Both pulleys of a toothed belt axis need a guide at each side of the belt, and one piece should serve all four places, 16,000 a year. The pulleys are equal rings, 11 mm wide, 18.6 mm over the teeth, with a 12.99 mm bore; the belt's back runs at 19.85 mm diameter. In the idler, the piece must stay fixed in the ring and hold two bearings, together 8 mm wide, centrally by their 13 mm outer rings, without touching the inner rings, which are 7.6 mm across. On the drive side it sits loose on a 10 mm shaft between the pulley and a bearing or a 13 mm spacer, and may press only on that bearing's inner ring, 12.9 mm across. Room around each wheel is at least 21.4 mm, and the drive side's set is lowered in through a 20.7 mm bore.

One disc with a short spigot does both jobs, depending on which way it faces. In the idler the spigot is pressed into the ring: 13.02 mm in 12.99. Two spigots of 1.5 mm leave 11 − 3 = 8 mm between them, exactly the two bearings. On the shaft the flat side lies on the pulley and the spigot points outward; with its 0.3 mm chamfers its end face lies between 10.7 and 12.4 mm, on the inner ring only.

The 10.1 mm bore slips over the shaft and clears the idler's inner rings. The disc is 0.8 mm thick and 20.4 mm across, 0.27 mm beyond the belt's back, and still passes the 20.7 mm bore. Outside the teeth both faces fall away by 0.15 mm, so the belt's edge meets a flare and not a corner, whichever side faces it.

Stainless 303 is turned and parted off the bar, and the flat side is faced afterwards.

The part in build123d (millimetres):

```python
"""Pulley flange. Flat face at z = 0, rim flared on both sides. In the idler the spigot is pressed in and holds the outer rings; on the drive shaft it points to a bearing."""

import math
from build123d import *

LEAD_IN = 0.3
BELT_PITCH = 2
TEETH = 30
PITCH_R = BELT_PITCH * TEETH / (2 * math.pi)
TIP_R = PITCH_R - 0.254
FLANGE_D, FLANGE_T, FLANGE_BORE, FLANGE_FLARE = 20.4, 0.8, 10.1, 0.15
SPIGOT_D, SPIGOT_L = 13.02, 1.5
FLANGE_H = FLANGE_T + SPIGOT_L

bore, rim, spigot = FLANGE_BORE / 2, FLANGE_D / 2, SPIGOT_D / 2
with BuildPart() as flange:
    with BuildSketch(Plane.XZ):
        Polygon((bore, 0), (TIP_R, 0), (rim, FLANGE_FLARE), (rim, FLANGE_T - FLANGE_FLARE), (TIP_R, FLANGE_T), (spigot, FLANGE_T),
                (spigot, FLANGE_H - LEAD_IN), (spigot - LEAD_IN, FLANGE_H), (bore + LEAD_IN, FLANGE_H), (bore, FLANGE_H - LEAD_IN), align=None)
    revolve(axis=Axis.Z)

result = flange.part
```
